A hand-moved boom keeps its head upright by means of two parallel links. You are designing the lower one.

It joins two level cross pins 1,180 mm apart. On each pin turns a steel boss 24.9 mm in diameter and 67 mm long, held sideways in a fork. Your part must be fixed to the middle of both. The boom swings 35° up and down.

The worst load is a 1.6 kN push along the link, when someone leans on the head with the boom at its lowest. In that position two gas springs, 12 mm apart, come to 20.8 mm from the rear pin's axis. At the front, a plate is 24.5 mm from the pin's axis. The link runs under a cover in a paint booth. 150 a year.

The push makes this a strut, so buckling matters more than stress, which is only about 8 MPa. A flat bar of 25 × 8 mm S235 is weakest sideways. Treated as pinned there, it would buckle at π² × 210,000 × 1,067/1,180² = 1.6 kN, with no margin. But the long bosses in their forks hold the ends straight. Taking 0.7 of the length for that gives 3.2 kN. A 6 mm bar would fall to 1.4 kN on the same sum.

Bar and eyes are laser-cut in one piece. The eyes are 40 mm across, which just clears the springs at the rear and leaves 4.5 mm at the front. At 8 mm, the plate could also pass between the springs. The 25.1 mm holes locate the bosses for welding. Exposed edges are broken by 0.3 mm before coating.

The model, in OpenSCAD:

```openscad
// Tie rod.

$fn = 96;

EDGE_BREAK = 0.3;
BOOM_L = 1180;
TIE_H = 25;
TIE_T = 8;
TIE_EYE = 40;
BOSS_D = 24.9;
eps = 0.01;

// Round eye, chamfered on both faces.
module eye(r, thickness, size) {
    h = thickness / 2;
    rotate_extrude()
        polygon([
            [0, -h], [r - size, -h], [r, -h + size],
            [r, h - size], [r - size, h], [0, h]
        ]);
}

// Cutter for a through hole, chamfered on both faces.
module eye_hole(r, thickness, size) {
    h = thickness / 2;
    rotate_extrude()
        polygon([
            [0, -h - eps], [r + size + eps, -h - eps], [r, -h + size],
            [r, h - size], [r + size + eps, h + eps], [0, h + eps]
        ]);
}

// Flat bar along x, chamfered along its four long edges.
module bar(length, height, thickness, size) {
    rotate([90, 0, 90])
        linear_extrude(length)
            hull() {
                square([thickness, height - 2 * size], center = true);
                square([thickness - 2 * size, height], center = true);
            }
}

difference() {
    union() {
        bar(BOOM_L, TIE_H, TIE_T, EDGE_BREAK);
        for (x = [0, BOOM_L])
            translate([x, 0, 0])
                rotate([90, 0, 0])
                    eye(TIE_EYE / 2, TIE_T, EDGE_BREAK);
    }
    for (x = [0, BOOM_L])
        translate([x, 0, 0])
            rotate([90, 0, 0])
                eye_hole(BOSS_D / 2 + 0.1, TIE_T, EDGE_BREAK);
}
```
